Above a quadcopter's battery, something has to hold a satellite antenna with a clear view of the sky. Four posts with M2.5 screws stand 20 mm above the frame at (±13, −55) and (±18, 29), in mm from the aircraft's centre, x left and y aft. The antenna's board is 42 x 20 mm, weighs 8 g and shares the two rear screws. The battery underneath is 30 mm wide and 16 mm high. A 12 mm strap crosses it at y = −12 and is opened by hand at its left shoulder, from x = 5 outward. The quantity is 200 a year.

The load is only the 8 g antenna, so access to the battery shapes this part. It is laser-cut from 2.5 mm acetal sheet, which doesn't shield the antenna and needs no tool.

Four lobes reach the posts, with about 2 mm of material outside each 2.7 mm hole. Between them the plate narrows to a 13 mm wide spine where the strap crosses, so a hand can reach the strap's end on the battery's shoulder. A full-width roof would cover it.

The rear widens to about 43 mm at the posts and gives the antenna's board a flat seat under the same two nuts. Two round holes, 8 and 14 mm, lie on the centre line.

The model, in CadQuery:

```python
"""Roof plate."""

import cadquery as cq

SHEET = 2.5
SIDES = (1, -1)  # left, right
M25_HOLE = 2.7
ROOF_POSTS = [(13, -55), (18, 29)]
ROOF_CORNERS = [(6, -52, 7), (13, -60, 3.2), (18, -55, 3.2), (11, -49, 4), (11, -40, 6), (6.5, -32, 8), (6.5, -2, 8), (11, 5, 6), (11, 19, 12),
                (23, 29, 3.3), (18, 34, 3.3), (9, 27, 10)]
ROOF_HOLES = [(0, -39, 8), (0, 13, 14)]


def both(points):
    """Each point and, off the centre line, its twin on the right."""
    return [(s * x, *rest) for x, *rest in points for s in (SIDES if x else (1,))]


def whole(half):
    return half + [(-x, y, r) for x, y, r in reversed(half)]


def plate(corners):
    body = cq.Workplane("XY").polyline([c[:2] for c in corners]).close().extrude(SHEET)
    for x, y, radius in corners:
        body = body.edges(cq.selectors.NearestToPointSelector((x, y, SHEET / 2))).fillet(radius)
    return body


roof = plate(whole(ROOF_CORNERS))
roof = roof.faces(">Z").workplane(origin=(0, 0, 0)).pushPoints(both(ROOF_POSTS)).hole(M25_HOLE)
for x, y, d in ROOF_HOLES:
    roof = roof.faces(">Z").workplane(origin=(0, 0, 0)).pushPoints([(x, y)]).hole(d)

result = roof
```
